Two swinging jaws, one each side, grip hot bars of 23 to 46 mm in a forging robot's tongs. Datum is the jaw's 12 mm pivot pin, x outward and y toward the bar. A hardened 14 mm roller, 20 mm long, drives the jaw from behind: it moves parallel to y at x = -8, from y = -94 to -54, with 935 N, and stands at -76 when a 46 mm bar is gripped. The bar's vee block, centred at y = 180, has a groove 20.1 mm wide and 5 mm deep whose floor lies at x = 13.5, with M8 threads 16 mm apart along y. The grip on a 46 mm bar should reach 1,000 N. An emergency stop twists the bar with up to 195 N m, shared by both jaws. The housing is 20.3 mm high inside, its wall is at x = 26 and the other jaw's half begins at x = -30. Scale gets everywhere. With two in each robot, 600 are made a year.

The roller alone, on a 76 mm lever, would give only 395 N at the bar. A slot leaning 12° acts as a wedge: 935 / sin 12° = 4,500 N, times 73 / 180, is 1,800 N. A third lost to friction still leaves 1,200. The slot is 14.2 mm wide, and the roller's travel closes the jaw onto 23 mm and opens it past 46.

The jaw is milled from 42CrMo4 flat bar, 20 mm thick to fit housing and groove, then hardened, because roller and scale wear the slot.

It tapers from 38 mm at the pivot to a 16 mm tip, which keeps the gripping stress near 75 MPa. At the tip, half the emergency twist adds 97,500 / 1,067 = 91 MPa to 47 from gripping. The metal inside the slot's front end is only about 4.7 mm wide; it is loaded only when the jaw opens.

The part in CadQuery (millimetres):

```python
"""Tong jaw."""

import cadquery as cq

CLEAR = {3: 3.4, 4: 4.5, 5: 5.5, 6: 6.6, 8: 9, 10: 11, 12: 13.5, 16: 17.5, 20: 22}

JAW_T = 20
JAW_PIVOT = (30, 70)
PIVOT_D = 12
DRIVE_PIN = (22, -6)
SLOT_ANGLE = 12
SLOT_HALF = 24
ROLLER_D = 14
VEE_AT = (-3.5, 180)
VEE_HALF = 17.5
VEE_BACK = 22
VEE_SLOT = 5
JAW_TIP = 16
VEE_SEAT = VEE_AT[0] + VEE_BACK - VEE_SLOT
VEE_SCREWS = [(-8, 0), (8, 0)]
JAW_END = VEE_AT[1] + VEE_HALF
JAW = [(-16, -114, 8), (12, -114, 8), (16, 0), (VEE_SEAT + JAW_TIP, 150, 60), (VEE_SEAT + JAW_TIP, JAW_END, 3), (VEE_SEAT, JAW_END, 2), (VEE_SEAT, 158, 20),
       (-10, 50, 60), (-24, -10, 30), (-25, -62, 20)]
JAW_SLOT = cq.Workplane("XY", origin=(DRIVE_PIN[0] - JAW_PIVOT[0], DRIVE_PIN[1] - JAW_PIVOT[1], JAW_T / 2))

outline = cq.Sketch().polygon([c[:2] for c in [*JAW, JAW[0]]])
for x, y, *rounding in JAW:
    if rounding:
        outline = outline.reset().vertices(cq.selectors.NearestToPointSelector((x, y, 0))).fillet(rounding[0])
outline.reset()

result = (
    cq.Workplane("XY", origin=(0, 0, -JAW_T / 2))
    .placeSketch(outline)
    .extrude(JAW_T)
    .copyWorkplane(JAW_SLOT)
    .slot2D(2 * SLOT_HALF + ROLLER_D + 0.2, ROLLER_D + 0.2, 90 + SLOT_ANGLE)
    .cutThruAll()
    .copyWorkplane(cq.Workplane("XY", origin=(0, 0, JAW_T / 2)))
    .pushPoints([(0, 0)])
    .hole(PIVOT_D + 0.1)
    .copyWorkplane(cq.Workplane("YZ", origin=(VEE_SEAT + JAW_TIP, VEE_AT[1], 0)))
    .pushPoints(VEE_SCREWS)
    .hole(CLEAR[8])
)
```
